The header is the band above the doors of a steel gas cabinet. It carries the alarm devices and the doors' upper pivots. Datum: middle of its lower front edge.

- Body behind: 900 wide and earthed, with front flanges 35 wide at each side, their faces 40 behind the datum.
- A lid lies on top, 159 up. Its front corners, like the doors', have a 20 radius. Its three front screws, on the centre line and 300 to each side, 16 behind the datum, also earth the header, as mains wiring lies behind.
- A 3 mm steel plate, 897.5 × 37.5, is welded in to close the underside and holds the door pins. Each pin can push sideways with 500 N.
- Devices, 80 up: a sounder 84 across on the centre line, with a 16 mm cable spigot and M4 inserts 30 to each side; a lamp and a button with 19 mm barrels, 200 and 280 to the right.
- No fixings may show in front. The inside must stay open to the rear for wiring.
- Dry room, wiped with detergent. 400 a year.

One folded sheet can be front, ends and fixing flanges at once, so I use 1 mm DC01, laser cut, bent and, once the plate is welded in, powder coated. At 400 a year this needs no press tool.

The ends turn back through 20 mm rolled corners and finish in 35 mm flanges that lie on the body's own. Clinch nuts in these flanges, 432 either side of centre, take screws from inside, so the front stays clean. Two per side, 22 and 130 up, pass the pivots' side load into the body.

The top edge folds back 28 mm over the middle 760 mm and takes three more clinch nuts for the lid. It stops short of the round corners, with a 2 mm relief at each end, because a straight bend cannot run into a curved one. The top face round its three nuts, and their threads, are masked from the powder, so that the lid's screws earth the header. With the lid off, that earth is lost while mains may still be live behind. So the rear faces of the end flanges round their four nuts, and those threads, must be masked too, and the body's flanges left bare where they meet them.

The lamp and button holes are 19.2 mm and the spigot hole 16.4. The sounder covers its own two screw holes.

CAD program (OpenSCAD, mm):

```openscad
// Header.

$fn = 96;

WIDTH = 900;
HEIGHT = 1800;
FRONT = 40;
HALF = WIDTH / 2;
THIN = 1;
THICK = 3;
CORNER = 20;
HEADER = 160;
TOP = HEIGHT - THIN;
SOFFIT = HEIGHT - HEADER;
FLANGE = 35;
TOP_FLANGE = 28;
TOP_FLANGE_X = 380;
M4_HOLE = 4.5;
CLINCH_HOLE = 6.4;
SIDES = [-1, 1];
FIX_X = HALF - 18;
HEADER_SCREWS = [1662, 1770];
WALL_X = 300;
ROOF_FRONT = [for (x = [-WALL_X, 0, WALL_X]) [x, 16]];
DEVICE_Z = 1720;
LAMP_X = 200;
BUTTON_X = 280;
DEVICE_HOLE = 19.2;
SOUNDER_SCREW = 30;
SOUNDER_SPIGOT = 16;
eps = 0.01;

height = TOP - SOFFIT;
z = DEVICE_Z - SOFFIT;

function xy(p) = [p[0], p[1]];
function heading(p, q) = (xy(q) - xy(p)) / norm(xy(q) - xy(p));
function left(v) = [-v[1], v[0]];

// One skin of a folded sheet, inset to the left of the line through the points.
function skin(t, points, inset) =
    let (last = len(points) - 1, steps = ceil($fn / 4))
    concat(
        [xy(points[0]) + inset * left(heading(points[0], points[1]))],
        [for (i = [1 : 1 : last - 1])
            let (
                p = points[i],
                a = heading(points[i - 1], p),
                b = heading(p, points[i + 1]),
                r = len(p) > 2 ? p[2] : 2 * t,
                centre = xy(p) + r * (b - a)
            )
            for (k = [0 : steps])
                centre + (r - inset) * (a * sin(90 * k / steps) - b * cos(90 * k / steps))],
        [xy(points[last]) + inset * left(heading(points[last - 1], points[last]))]
    );

// Section of a folded sheet, which lies left of the line through the points.
// Each corner is a square turn to the left. A third number is that corner's radius.
module folded(t, points) {
    back = skin(t, points, t);
    polygon(concat(skin(t, points, 0), [for (i = [len(back) - 1 : -1 : 0]) back[i]]));
}

// The plane at y, with x across and z up; it faces the front.
module upright(y) {
    translate([0, y, 0]) rotate([90, 0, 0]) children();
}

// Holes through the sheet that lies at the plane.
module pierce(d, points, reach = THICK) {
    for (p = points)
        translate(p) cylinder(d = d, h = 2 * reach, center = true);
}

module fascia(height, screws_z) {
    difference() {
        linear_extrude(height)
            folded(THIN, [
                [FLANGE - HALF, FRONT],
                [-HALF, FRONT],
                [-HALF, 0, CORNER],
                [HALF, 0, CORNER],
                [HALF, FRONT],
                [HALF - FLANGE, FRONT]
            ]);
        upright(FRONT)
            pierce(CLINCH_HOLE, [for (s = SIDES, v = screws_z) [s * FIX_X, v]]);
    }
}

module top_flange() {
    rotate([90, 0, 90])
        linear_extrude(2 * TOP_FLANGE_X, center = true)
            folded(THIN, [[TOP_FLANGE, height], [0, height], [0, 0]]);
}

module header() {
    difference() {
        union() {
            difference() {
                fascia(height, [for (v = HEADER_SCREWS) v - SOFFIT]);
                translate([-TOP_FLANGE_X, -eps, height - 2 * THIN])
                    cube([2 * TOP_FLANGE_X, THIN + 2 * eps, 2 * THIN + eps]);
            }
            top_flange();
        }
        // bend reliefs
        for (s = SIDES)
            translate([s * (TOP_FLANGE_X + 1) - 1, -eps, height - 3 * THIN])
                cube([2, THIN + 2 * eps, 3 * THIN + eps]);
        translate([0, 0, height]) pierce(CLINCH_HOLE, ROOF_FRONT);
        upright(0) {
            pierce(DEVICE_HOLE, [[LAMP_X, z], [BUTTON_X, z]]);
            pierce(SOUNDER_SPIGOT + 0.4, [[0, z]]);
            pierce(M4_HOLE, [for (s = SIDES) [s * SOUNDER_SCREW, z]]);
        }
    }
}

header();
```
